Between the winding and the bare steel of a stepping motor's slot there must be insulation over the full 64 mm of the stack, for a 100 V class drive. Measured from the motor's axis, the slot's floor lies at 29.4 mm and is 13.5 mm wide, with a 3.5 mm mouth in its middle; the flanks spread to 19.5 mm at 36.6 mm, and the roof peaks at 40.6 mm, all with 1.2 mm corners. A 2.4 mm winding needle passes through the mouth, plastic end pieces push 4 mm into each end of the slot inside this part, and 240,000 are used a year.

Wall thickness here costs copper room, so the liner is polyester film of 0.19 mm and not a moulding. It is cut flat on a steel-rule die and folded hot over a form to the slot's five sides, with 0.05 mm of play so that it slides in.

It is 63 mm long. That leaves it 0.5 mm short of each stack face, so it can't hold the end pieces off the steel, and their 4 mm skirts still lap it by 3.5 mm.

The two lips stop 3 mm apart. Each stands 0.25 mm past the steel edge of the mouth, where the wire would otherwise scrape, and the needle still has 0.3 mm on each side.

The model, in FreeCAD:

```python
"""Slot liner."""

import math
import FreeCAD as App
import Part
from FreeCAD import Vector

EDGE = 0.3
SHEET = 0.5
STATOR_SHEETS = 128
STACK = STATOR_SHEETS * SHEET
POLES = 8
POLE_ANGLE = 360 / POLES
YOKE = 37.5  # apothem of the yoke's inside
NECK, SHOE_BACK = 10, 29.4  # 1.4 T in the necks at 4 A
SLOT_MOUTH, SLOT_R = 3.5, 1.2
LINER, LINER_PLAY, LINER_END_PLAY = 0.19, 0.05, 0.5
LINER_LENGTH = STACK - 2 * LINER_END_PLAY
LINER_MOUTH = SLOT_MOUTH - 0.5  # its lips stand over the shoes' edges, and pass a needle of 2.4


def slot_corners(inset=0.0):
    """The five corners of the winding slot on +y, from the right pole shoe round to the left one."""
    sin, cos = math.sin(math.radians(POLE_ANGLE / 2)), math.cos(math.radians(POLE_ANGLE / 2))
    neck, shoe, yoke = NECK / 2 + inset, SHOE_BACK + inset, YOKE - inset
    right = [((shoe * sin - neck) / cos, shoe), (yoke * sin - neck * cos, yoke * cos + neck * sin)]
    return [*right, (0, yoke / cos), *[(-x, y) for x, y in reversed(right)]]


def slot_prism(inset):
    points = [Vector(x, y, -LINER_LENGTH / 2) for x, y in slot_corners(inset)]
    face = Part.Face(Part.makePolygon([*points, points[0]]))
    prism = face.extrude(Vector(0, 0, LINER_LENGTH))
    corners = [e for e in prism.Edges if e.BoundBox.ZLength > LINER_LENGTH / 2]
    return prism.makeFillet(max(SLOT_R - inset, EDGE), corners)


liner = slot_prism(LINER_PLAY).cut(slot_prism(LINER_PLAY + LINER))
mouth = Part.makeBox(
    LINER_MOUTH,
    LINER_MOUTH,
    LINER_LENGTH,
    Vector(-LINER_MOUTH / 2, SHOE_BACK - LINER_MOUTH / 2, -LINER_LENGTH / 2),
)
liner = liner.cut(mouth)

result = liner
Part.show(result)
```
